- Hollow motor shaft in a robot joint. It joins motor, gear cam and brake.
- All positions are from the front end, at the cam's face.
- Cam: bore 17.05 mm with two flats 16.05 mm apart, 0 to 7.5 mm, bonded on.
- Bearings 17 × 26 × 5: front at 8.5 to 13.5 mm, free to float in its housing; rear at 27.9 to 32.9 mm, which takes thrust both ways and must come off for service.
- Magnet ring: bore 40 mm, 16 to 27 mm, bonded on.
- Brake hub: same flats as the cam, 32.9 to 41.5 mm.
- Behind it, a nut M17 × 0.5 up to 45 mm, which clamps hub and rear bearing.
- A tube of 12.985 mm stands inside, full length, and must not be touched.
- 3000 rpm, 1.2 N m at peak.
- 800 a year.

The inner tube asks for a 14 mm bore, which clears it by 0.5 mm. The bearings fix 17 mm outside. That leaves a 1.5 mm wall, and 1 mm at the flats. Stress is small: even on a 16/14 mm tube, to allow for the flats, 1.2 N m is under 4 MPa. Fits matter more, so I turn it from 42CrMo4 bar, bought quenched and tempered. At about 300 HB the thin journals resist scoring when bearings go on and off.

The front journal is 17.01 mm, for a pressed ring. The rear one is 17 mm, so its bearing slides off once nut and brake hub are gone. Between them the shaft has 19.8 mm shoulders for both inner rings.

The magnet ring sits on a 39.97 mm drum and stops against a lip 1 mm wide and 1 mm high, which sets its place while the adhesive cures. The drum ends 1 mm short of the ring's rear.

Flats 16 mm apart are milled at both ends. The whole shaft is 45.2 mm long.

CAD program (build123d, mm):

```python
"""Large rotor shaft. Its front end lies at z = -3.5, and the brief's positions run from there toward -z."""

import math
from dataclasses import dataclass, replace
from build123d import *

SHOULDER_HEIGHT, UPPER_ARM, FOREARM = 215.8, 280, 260
WRIST_OFFSET = 120.6
WRIST_LENGTH = 98.3
LEAN, ELBOW_BEND, TOOL_TURN, FOOT_TURN = -3, 102.4, -160, 116
BIG_R, WRIST_R = 45.5, 37
SCREW_Z = 6.3  # radial screws, from the seam
BAND_T = 1
PLUG_DEPTH = 1.5
FIT = 0.03
KEY_Z = 9
KEY_IN = 2.1
LEAD = 0.3  # lead-in chamfers
FOOT_H = 114
BRANCH_X = 64  # seams of J2 and J3, from the plane of J1
BRANCH_Z = SHOULDER_HEIGHT - FOOT_H
CAP_SCREWS = (90, 150, 210, 270)
SPLINE_Z = -3.5
ROLLER_Z = 10
SPIGOT_H = 2
LID_T = 3
LID_BOSS = 3
SHAFT_D = 17
SHAFT_BORE = 14
SHAFT_FLATS = 16
SHAFT_TAIL = 8.2
WELL_DEPTH = 3.5
BALL_W = 5
BALL_GRIP = 0.01
BALL_PLAY = 0.1
GLAND_Z = 2.4
GLAND_W = 1.4
GLAND_DEPTH = 0.78
FLANGE_T = 3
PILOT = 1.5
BRAKE_SPIGOT = 1
STANDOFF_H = 13
SLIP_FLANGE_T = 2.5
SLIP_PILOT = 1.3
STEM_GAP = 0.5
STEM_SOCKET_H = 10
STEM_PLUG_H = 6


@dataclass(frozen=True)
class Drive:
    """One size of joint drive."""

    name: str
    seat_d: float  # bore of the shells
    cored_r: float  # its radius as cast
    radial_n: int
    size: int  # strain wave gear
    spline_d: float
    spline_w: float
    spline_pcd: float
    spline_n: int
    cup_l: float
    cup_boss: float
    cup_bore: float
    cup_boss_t: float
    cup_pcd: float
    cup_screw: float
    roller_d: float  # crossed roller bearing
    roller_od: float
    roller_w: float
    nut_w: float
    hub_n: int
    hub_screw: float
    stator_d: float
    stack: float
    winding: float  # height of an end winding
    gap_d: float
    rotor_bore: float
    lead_r: float  # where the motor's three leads leave the windings
    lead_hole_r: float
    brake_d: float
    brake_sink: float  # into the rear flange
    slip_l: float  # slip ring capsule
    slip_amps: int
    end_gap: float = 1  # between an end winding and the flange beside it
    overhang: float = 0.5  # of the magnets, at each end of the stack

    pitch_d = property(lambda s: s.size * 2.54)
    land_d = property(lambda s: s.spline_pcd + 5)
    seal_od = property(lambda s: s.land_d + 6)
    roller_top = property(lambda s: ROLLER_Z + s.roller_w)
    shoulder = property(lambda s: 0.4 * s.roller_w)
    ring_top = property(lambda s: s.roller_top + SPIGOT_H)
    nose_z = property(lambda s: s.roller_top + s.nut_w)
    lid_z = property(lambda s: s.nose_z + 0.5)
    lid_pcd = property(lambda s: (s.seat_d + s.roller_od) / 2)
    flange_d = property(lambda s: s.spline_pcd + 8)
    tie_pcd = property(lambda s: s.flange_d + 6)
    case_d = property(lambda s: s.flange_d + 12)
    cup_z = property(lambda s: SPLINE_Z + s.cup_l)
    lid_top = property(lambda s: s.lid_z + LID_T + LID_BOSS)
    well_z = property(lambda s: s.lid_top - WELL_DEPTH)
    front_z = property(lambda s: SPLINE_Z - s.spline_w)
    joint_z = property(lambda s: s.front_z - PILOT)
    stack_z = property(lambda s: s.front_z - FLANGE_T - s.end_gap - s.winding)
    stack_end = property(lambda s: s.stack_z - s.stack)
    back_z = property(lambda s: s.stack_end - s.winding - s.end_gap - PILOT - FLANGE_T)
    front_ball = property(lambda s: s.front_z - 1 - BALL_W)
    rear_ball = property(lambda s: s.back_z + s.brake_sink + BRAKE_SPIGOT + BALL_PLAY)
    stem_z = property(lambda s: s.back_z - STANDOFF_H + STEM_SOCKET_H + STEM_GAP + STEM_PLUG_H)
    stem_l = property(lambda s: s.lid_top - SLIP_PILOT - STEM_GAP - s.stem_z)
    brake_pcd = property(lambda s: s.brake_d - 5)
    gland_d = property(lambda s: s.seat_d - 2 * GLAND_DEPTH)
    angles = property(lambda s: [(k + 0.5) * 360 / s.radial_n for k in range(s.radial_n)])
    output_angles = property(lambda s: CAP_SCREWS if s is SMALL else s.angles)


LARGE = Drive("Large", seat_d=83, cored_r=39.5, radial_n=8, size=20, spline_d=70, spline_w=7.5, spline_pcd=62, spline_n=12,
              cup_l=21.3, cup_boss=32, cup_bore=16, cup_boss_t=5, cup_pcd=24, cup_screw=5, roller_d=55, roller_od=71, roller_w=8, nut_w=5, hub_n=12, hub_screw=3,
              stator_d=70, stack=10, winding=5, gap_d=51, rotor_bore=40, lead_r=30, lead_hole_r=30, brake_d=48, brake_sink=3, slip_l=31, slip_amps=15)
SMALL = Drive("Small", seat_d=66, cored_r=31.5, radial_n=6, size=14, spline_d=50, spline_w=6, spline_pcd=44, spline_n=6,
              cup_l=18.5, cup_boss=26, cup_bore=14, cup_boss_t=3, cup_pcd=20, cup_screw=3, roller_d=40, roller_od=56, roller_w=8, nut_w=3.5, hub_n=12, hub_screw=2.5,
              stator_d=50, stack=8, winding=4, gap_d=35, rotor_bore=26, lead_r=22.9, lead_hole_r=24, brake_d=42, brake_sink=0, slip_l=24, slip_amps=10)
LONG = replace(LARGE, name="Long", stack=18, end_gap=2, overhang=2)
UP = (Align.CENTER, Align.CENTER, Align.MIN)
FLIP = Rot(180, 0, 0)
X, Y, Z = Vector(1, 0, 0), Vector(0, 1, 0), Vector(0, 0, 1)


def frame(origin, x, z):
    return Plane(origin, x, z).location


def radial(r, z, angles):
    """Places round the axis, with their z pointing outward."""
    return [Rot(0, 0, a) * Pos(r, 0, z) * Rot(0, 90, 0) for a in angles]


def ring_of(pcd, n, z=0, start=0):
    return [Rot(0, 0, start + k * 360 / n) * Pos(pcd / 2, 0, z) for k in range(n)]


def chamfered(profile):
    """The corners (r, z) of a profile whose points may carry a chamfer as a third number."""
    points = []
    for before, (r, z, *size), after in zip(profile[-1:] + profile[:-1], profile, profile[1:] + profile[:1]):
        for other in (before, after) if size else ():
            share = size[0] / math.dist((r, z), other[:2])
            points.append((r + (other[0] - r) * share, z + (other[1] - z) * share))
        if not size and (r, z) not in points:
            points.append((r, z))
    return points


def half_section(profile):
    with BuildSketch(Plane.XZ) as sketch:
        with BuildLine():
            Polyline(*chamfered(profile), close=True)
        make_face()
    return sketch.sketch


def mouth_screws(s, angles=None):
    return radial(WRIST_R - PLUG_DEPTH if s is SMALL else BIG_R - BAND_T - 0.2, SCREW_Z, angles or s.angles)


def key_pin_length(s):
    return 6 if s is SMALL else 5


def key_pin(s):
    """The outer end of the pin in a mouth's wall: under the band, or flush and painted over"""
    return radial(s.seat_d / 2 - KEY_IN + key_pin_length(s), KEY_Z, [0])[0]


FOOT_MOUTH = Pos(0, 0, FOOT_H) * FLIP
BRANCH_MOUTH = frame((BRANCH_X, 0, BRANCH_Z), -Z, -X)
WRIST_MOUTH = frame((WRIST_LENGTH, 0, 0), Z, -X)
TOOL_MOUTH = Rot(0, 0, 150)


def rotor_shaft_profile(s):
    """The front bearing is pressed on; the rear one slides on, and the nut on the tail clamps it through the brake's hub."""
    journal, tail, drum, end = (SHAFT_D + BALL_GRIP) / 2, SHAFT_D / 2, (s.rotor_bore - FIT) / 2, s.back_z - SHAFT_TAIL
    shoulder = s.stack_z + s.overhang
    return [(tail, end, LEAD), (tail, s.rear_ball + BALL_W), (9.9, s.rear_ball + BALL_W), (9.9, s.stack_end + 0.5), (drum, s.stack_end + 0.5, LEAD),
            (drum, shoulder), (drum + 1, shoulder), (drum + 1, shoulder + 1), (9.9, shoulder + 1), (9.9, s.front_ball),
            (journal, s.front_ball), (journal, SPLINE_Z, LEAD), (SHAFT_BORE / 2, SPLINE_Z), (SHAFT_BORE / 2, end)]


def shaft_flats(s):
    """From and to of the flats that drive the wave generator and the brake's hub."""
    return (s.front_z, SPLINE_Z), (s.back_z - SHAFT_TAIL, s.rear_ball + 0.5)


SHOULDER = Pos(0, 0, SHOULDER_HEIGHT) * Rot(LEAN, 0, 0)
ELBOW = SHOULDER * Pos(0, 0, UPPER_ARM)
FORE = ELBOW * Rot(ELBOW_BEND, 0, 0)
WRIST = FORE * Pos(0, 0, FOREARM) * Rot(90 - LEAN - ELBOW_BEND, 0, 0)
FOOT, BASE = Rot(0, 0, FOOT_TURN), Pos(0, 0, FOOT_H)
KNUCKLES = [SHOULDER * frame((BRANCH_X, 0, 0), Z, X), ELBOW * frame((BRANCH_X, 0, 0), -Z, X), FORE * frame((BRANCH_X, 0, 0), Z, -X)]
FORE_END = FORE * frame((WRIST_OFFSET - WRIST_LENGTH, 0, FOREARM), -Z, -X)
WRISTS = [WRIST * frame((WRIST_OFFSET, 0, 0), -X, -Z), WRIST * frame((WRIST_OFFSET, 0, WRIST_LENGTH), -Z, Y)]
TOOL = WRISTS[1] * Rot(0, 0, TOOL_TURN) * FLIP


@dataclass(frozen=True)
class ArmAxis:
    """A drive in its place: the motor lies in the mouth of one shell, the output in that of the other."""

    name: str
    s: Drive
    mouth: Location
    output: Location
    motor_body: str
    output_body: str

    fixed = property(lambda a: a.mouth * FLIP)
    rear = property(lambda a: a.mouth * Pos(0, 0, -a.s.back_z))
    brake = property(lambda a: a.rear * Pos(0, 0, -a.s.brake_sink))
    board = property(lambda a: a.rear * Pos(0, 0, STANDOFF_H))
    glands = property(lambda a: [side * Pos(0, 0, GLAND_Z + GLAND_W / 2) for side in (a.mouth, a.output)])
    key_pins = property(lambda a: [side * key_pin(a.s) * FLIP for side in (a.mouth, a.output)])
    slip = property(lambda a: a.output * Pos(0, 0, a.s.lid_top))
    link = property(lambda a: a.slip * Pos(0, 0, SLIP_FLANGE_T))
    stem = property(lambda a: a.fixed * Pos(0, 0, a.s.stem_z))
    motor_screws = property(lambda a: [a.mouth * p for p in mouth_screws(a.s)])
    output_screws = property(lambda a: [a.output * p for p in mouth_screws(a.s, a.s.output_angles)])


AXES = J1, J2, J3, J4, J5, J6 = [
    ArmAxis("J1 base", LARGE, FOOT * FOOT_MOUTH, BASE, "foot", "base"),
    ArmAxis("J2 shoulder", LONG, BASE * BRANCH_MOUTH, KNUCKLES[0], "base", "upper arm"),
    ArmAxis("J3 elbow", LARGE, KNUCKLES[1], KNUCKLES[2], "upper arm", "forearm"),
    ArmAxis("J4 wrist 1", SMALL, WRISTS[0] * WRIST_MOUTH, FORE_END, "wrist 1", "forearm"),
    ArmAxis("J5 wrist 2", SMALL, WRISTS[1] * WRIST_MOUTH, WRISTS[0], "wrist 2", "wrist 1"),
    ArmAxis("J6 tool", SMALL, TOOL * TOOL_MOUTH, WRISTS[1], "tool", "wrist 2"),
]
s = [J1, J3][0].s

with BuildPart() as shaft:
    revolve(half_section(rotor_shaft_profile(s)), Axis.Z)
    for low, high in shaft_flats(s):
        with Locations(*ring_of(SHAFT_FLATS + 2, 2, low)):
            Box(2, 10, high - low, align=UP, mode=Mode.SUBTRACT)

result = shaft.part
```
